In a robot's hollow elbow a cable harness passes from a fixed steel tube into the upper arm, which turns about it by 192 degrees. The arm's mouth is bare aluminium and would chafe the cables. A lining is wanted for it.

- Mouth: a 29 mm hole through a 4.5 mm wall, behind a 33 mm counterbore. Datum: the counterbore's floor.
- The steel tube, 32 mm outside and 29 inside, ends 2.5 mm before the datum and does not turn with the arm. The lining must not rub on it.
- Harness: 20 mm across, 21.2 with its braid. It bends away behind the wall at 41 mm radius.
- A motor's flange sits on the wall's far face. Its straight edge passes 15 mm from the hole's axis.
- It has to stay in place for the arm's life, with no access after assembly.
- Dry purge air; no grease.
- Yearly need: 300.

The cables slide and twist on this piece without grease, so it is acetal, turned from tube.

Its body is 29.06 mm across, a light press in the 29 mm hole. It passes through the 4.5 mm wall and stands 1 mm out behind, so the harness bends over plastic and not over the hole's edge. There it clears the motor's flange by 0.47 mm. The bore is 25 mm, which leaves 1.9 mm all round the braid. Both ends flare over 3 mm, to 29 mm at the tube's side, level with the tube's own bore, and to 27 mm at the far side.

A press fit in plastic can relax. A flange 32.6 mm across and 1.5 mm thick therefore lies on the counterbore's floor, 1 mm short of the steel tube. In normal running they do not touch. If the bush creeps, the tube's end stops it after 1 mm, with most of the body still in the hole.

The model, in CadQuery:

```python
"""Elbow bush. It lines the upper arm's mouth, which turns about the harness; both ends are flared, and the steel tube's end keeps its flange in.

z = 0 is the flange's face toward the tube, and z runs into the hole. The datum, the counterbore's floor, is at z = 1.5."""

import cadquery as cq

ELBOW_GUARD_BORE = 29
ELBOW_BUSH_BORE = 25
ELBOW_BUSH_FLANGE = (32.6, 1.5)
ELBOW_BUSH_L = 7
PRESS = 0.06

edge = 0.2
r = (ELBOW_GUARD_BORE + PRESS) / 2

section = (
    (ELBOW_GUARD_BORE / 2, 0),
    (ELBOW_BUSH_FLANGE[0] / 2, 0),
    (ELBOW_BUSH_FLANGE[0] / 2, ELBOW_BUSH_FLANGE[1]),
    (r, ELBOW_BUSH_FLANGE[1]),
    (r, ELBOW_BUSH_L - edge),
    (r - edge, ELBOW_BUSH_L),
    (ELBOW_BUSH_BORE / 2 + 1, ELBOW_BUSH_L),
    (ELBOW_BUSH_BORE / 2, ELBOW_BUSH_L - 3),
    (ELBOW_BUSH_BORE / 2, 3),
)

result = cq.Workplane("XZ").polyline(section).close().revolve(360, (0, 0), (0, 1))
```
